In the frame of a 5 t transfer cart, this member ties two lengthwise beams together and supports the deck between them. The beams' facing walls are 300 mm apart and 100 mm high, with corners rounded to 18 mm, and its top and underside must lie level with theirs. The worst case is a die set down right over it, 73.6 kN at the middle of the span. It is welded in before the frame is painted, after which nobody can reach any hollow inside it; 700 are needed a year.

A span of only 300 mm makes this an easy beam: 73.6 kN x 0.3 m / 4 = 5.5 kNm. A square hollow section of 100 x 100 x 10 in S355 has about 91 cm³, so it bears 61 MPa. Its height matches the beams without packing, and its flat top gives the deck a seat.

The inside can't be painted, so it has to be sealed. Welding both ends shut would trap hot air that blows through the last of the seam. A 6 mm vent, 70 mm from one end in the underside, lets it out and is plug welded last. It lies clear of the end welds and can be reached while the frame lies upside down. It must be plugged as soon as the beam's own seams are done, though: on four of the seven beams in a frame the foot of a cable hoop comes to lie over it. There the plug is ground flush before the hoop is welded on.

The rest is a square saw cut at each end. At its upper and lower walls the lengthwise beams' rounded corners leave a groove, about 2 mm wide at the inside of the wall and 18 mm at its outer face. The weld fills the lower one. The upper one lies against the deck, on which the frame is welded upside down, so the seams along the deck must run unbroken right up to the lengthwise beams, or the hollow stays open.

CAD program (CadQuery, mm):

```python
"""Middle cross beam."""

import cadquery as cq

BEAM_H = 100
LONG_Y = 275
LONG_W = 250
CROSS_W, CROSS_WALL, CROSS_R, VENT_D, VENT_END = 100, 10, 15, 6, 70  # the vent is plug welded last, so that the tubes are gas-tight
MIDDLE_L = 2 * LONG_Y - LONG_W


def hollow_section(width, height, wall, radius, length):
    """A rectangular hollow section, EN 10210."""
    outer = cq.Workplane("XY").box(width, length, height).edges("|Y").fillet(radius)
    inner = (
        cq.Workplane("XY")
        .box(width - 2 * wall, length, height - 2 * wall)
        .edges("|Y")
        .fillet(radius - wall)
    )
    return outer.cut(inner)


length = MIDDLE_L

beam = hollow_section(CROSS_W, BEAM_H, CROSS_WALL, CROSS_R, length)
vent = (
    cq.Workplane("XY", origin=(0, VENT_END - length / 2, -BEAM_H / 2))
    .circle(VENT_D / 2)
    .extrude(BEAM_H / 2, both=True)
)

result = beam.cut(vent)
```
